A lifting screw slides through a jack's two end covers, and a bush in each keeps it in line with the nut.

- Screw: 30 mm over the crests of a trapezoidal thread with 6 mm pitch. It slides at up to 300 mm/min without turning.
- Play on the diameter, once fitted: 0.15 to 0.3 mm.
- Seat in the steel cover: 36 H7, 26 mm deep, ending at a lip with a 31 mm bore. The bush goes in from the open end and must stay put without other fixings.
- The machine's own guides take side loads.
- Greased monthly; some dust gets in.
- 3,000 a year, two per jack.

Thread crests rub along this bore with little grease, so the bush must be softer than the screw and tolerate poor lubrication. Tin bronze CuSn12 does both. It is turned from tube, with bore and outside cut in one chucking so that they run true to each other.

The outside is 36.05 mm. Against a 36 H7 seat that leaves roughly 0.02 to 0.06 mm of interference, enough to hold by friction at both limits. Pressing closes the bore by about 0.05 mm, so it is turned to 30.25 and ends near 30.2. That gives 0.2 mm of play.

The length of 26 mm fills the seat and spans more than four thread pitches, so several crests always bear. Edges are broken by 0.5 mm to lead the bush into its seat and the screw into the bush.

The part in CadQuery (millimetres):

```python
"""Guide bush."""

import cadquery as cq

SCREW_D = 30
BUSH_D, BUSH_L, BUSH_PLAY, PRESS = 36, 26, 0.25, 0.05  # pressing takes 0.05 off the play
BREAK = 0.5  # broken edges

result = (
    cq.Workplane("XY")
    .circle((BUSH_D + PRESS) / 2)
    .circle((SCREW_D + BUSH_PLAY) / 2)
    .extrude(BUSH_L)
    .edges("%CIRCLE")
    .chamfer(BREAK)
)
```
